One end of a pool robot's brush roller needs a piece that carries it, drives it and joins it to its core.

Measure outward from the robot's middle, in mm.

- Core: a plastic tube, 49 outside, ending at 98. Nine lengthwise grooves, 3.2 wide, are open at its end. Rubber covers it up to 92.
- Side frame: a plate from 94 to 98 with a round bearing bore, 56.5 across narrowing to 56.4. Behind it the bore narrows slightly, and a bridge crosses it at 111. The piece enters from inside.
- Front wheel: an internal gear ring of 44 teeth, module 1.5, from 101.5 outward. Its axis is 7.5 from the brush's.

The brush turns at 50 rpm and takes about 0.3 N m. A jam could bring 3.8 N m at most. Allow some end float, since sand gets in. 40,000 a year.

Offset and ring fix the gear: 44 - 2 x 7.5 / 1.5 = 34 teeth. Their tips are 54 mm across, so they pass through the bearing bore from inside.

Bearing, gear and socket become one acetal moulding, since acetal runs wet without grease. The journal is 56 mm across, about 0.26 mm clear all round, and tapers slightly beyond the plate. A 60 mm collar stands 0.6 mm inside the frame as an end stop.

The socket slips 5.8 mm over the core. Three keys, each 3 mm wide, enter the core's grooves and carry the torque, so it needs no glue or screws.

The teeth reach from 100.5 to 108.5 and mesh over 7 mm. The 3.8 N m jam puts 150 N on a tooth, about 38 MPa at its root with the force at the pitch line. The middle is open, more than 40 mm across, which saves material and lets water out. The mould parts at the collar.

The model, in build123d:

```python
"""Brush pinion."""

import math
from build123d import *

DRAFT = 1
SLIGHT = 0.6
RUN = 0.2
MODULE, BACKLASH = 1.5, 0.3
BRUSH_TEETH = 34
GEAR_IN = 101
BRUSH_GEAR_OUT = 108.5
BRUSH_HALF = 92
CORE_R = 24.5
BRUSH_TURN = 9  # degrees that the brush is turned as placed in the robot; the teeth are turned back by as much, to mesh with the wheel's
TAB_NECK = 3
CORE_HALF = 98
CORE_BORE = 35.2
CORE_WALL = 1.6
BRUSH_KEYS = 3
JOURNAL_D = 56
BRUSH_COLLAR = 93.4  # leaves 1.2 of end float between the side frames
FRAME_OUT = 98
ON = (Align.CENTER, Align.CENTER, Align.MIN)
ADD = Mode.ADD
CUT = Mode.SUBTRACT


def lean(height, draft=DRAFT):
    return abs(height) * math.tan(math.radians(draft))


def polar(radius, degrees):
    return radius * math.cos(math.radians(degrees)), radius * math.sin(math.radians(degrees))


def oblong(half, front, back, x=0):
    return [(x + half, front), (x + half, back), (x - half, back), (x - half, front)]


def grown(points, by):
    """An anticlockwise outline with each side moved outward."""
    out, spots = [], [complex(*p) for p in points]
    for a, b, c in zip([spots[-1], *spots], spots, [*spots[1:], spots[0]]):
        u, v = (b - a) / abs(b - a), (c - b) / abs(c - b)
        way = (u + v) / (1 + (u * v.conjugate()).real)
        out.append((b.real + by * way.imag, b.imag - by * way.real))
    return out


def outline(points, radius=0, grow=0, least=0.4):
    """A face within the points, grown all round, with round corners that keep the least radius."""
    with BuildSketch() as sketch:
        Polygon(*grown(points, grow), align=None)
        if radius:
            for k, (a, b, c) in enumerate(zip([points[-1], *points], points, [*points[1:], points[0]])):
                convex = (Vector(b) - Vector(a)).cross(Vector(c) - Vector(b)).Z > 0
                fillet(sketch.vertices().sort_by_distance((*grown(points, grow)[k], 0))[0], max(radius + (grow if convex else -grow), least))
    return sketch.face()


def prism(points, z0, z1, radius=0, grow=0, draft=DRAFT, least=0.4):
    """The outline at z0, narrowing toward z1 by the draft."""
    ends = [Pos(0, 0, z) * outline(points, radius, grow - lean(z - z0, draft), least) for z in (z0, z1)]
    return Solid.make_loft([end.outer_wire() for end in ends], ruled=True)


def post(d, z0, z1, draft=DRAFT, mode=ADD):
    """A boss or a cored hole at each current location: d across at z0, narrowing toward z1 by the draft."""
    ends = (d / 2, d / 2 - lean(z1 - z0, draft))
    with Locations((0, 0, min(z0, z1))):
        if draft:
            Cone(*(ends if z1 > z0 else ends[::-1]), abs(z1 - z0), align=ON, mode=mode)
        else:
            Cylinder(d / 2, abs(z1 - z0), align=ON, mode=mode)


def gear_line(teeth, tip, root, thin, z):
    """Involute teeth of 20 degrees, one of them on +x."""
    pitch = MODULE * teeth / 2
    base, inner, outer = pitch * math.cos(math.radians(20)), pitch - root, pitch + tip
    roll = lambda r: math.sqrt(max(r * r / base ** 2 - 1, 0)) - math.acos(min(base / r, 1))
    half = lambda r: math.degrees((math.pi * MODULE / 2 - thin) / (2 * pitch) + roll(pitch) - roll(r))
    start, step, edges = max(base, inner), 360 / teeth, []
    for k in range(teeth):
        spot = lambda r, side, turn=k * step: (*polar(r, turn + side * half(r)), z)
        for side in (-1, 1):
            edges.append(Edge.make_three_point_arc(*(spot(r, side) for r in (start, (2 * start + outer) / 3, outer))))
            if start > inner:
                edges.append(Edge.make_line(spot(inner, side), spot(start, side)))
        edges += [Edge.make_line(spot(outer, -1), spot(outer, 1)), Edge.make_line(spot(inner, 1), spot(inner, -1, (k + 1) * step))]
    return Wire(edges)


def gear(teeth, z0, z1, tip=1.0, root=1.25, thin=BACKLASH / 2):
    """Tip and root are in modules. The teeth narrow toward z1; mating gears lean to match, so their flanks touch all along."""
    less = lambda z: lean(z - z0, SLIGHT)
    return Solid.make_loft([gear_line(teeth, tip * MODULE - less(z), root * MODULE + less(z), thin + 2 * less(z), z) for z in (z0, z1)], ruled=True)


def brush_end():
    """Each end of the brush is a socket for the core, with keys for its grooves, and a journal with a collar outside."""
    socket, journal, collar, face = CORE_R + RUN / 2, JOURNAL_D / 2, BRUSH_HALF + RUN, GEAR_IN - 0.5
    ledge = CORE_BORE / 2 + CORE_WALL + 1
    with BuildPart() as end:
        with BuildSketch(Plane.XZ):
            Polygon((ledge, CORE_HALF), (socket, CORE_HALF), (socket + 0.1, collar + 0.6), (socket + 0.6, collar), (journal + 2, collar),
                    (journal + 2, BRUSH_COLLAR), (journal, BRUSH_COLLAR), (journal - 0.06, FRAME_OUT), (journal - 0.3, face), (ledge, face), align=None)
        revolve(axis=Axis.Z)
        with PolarLocations(0, BRUSH_KEYS):
            add(prism(oblong((journal - ledge) / 2 - 1, -TAB_NECK / 2, TAB_NECK / 2, (journal + ledge) / 2), CORE_HALF, collar + 0.6, draft=SLIGHT))
    return end.part


with BuildPart() as part:
    add(brush_end())
    add(gear(BRUSH_TEETH, GEAR_IN - 0.5, BRUSH_GEAR_OUT).rotate(Axis.Z, -BRUSH_TURN))
    post(CORE_BORE + 2 * CORE_WALL + 2, GEAR_IN - 0.5, BRUSH_GEAR_OUT, -DRAFT, CUT)

result = part.part
```
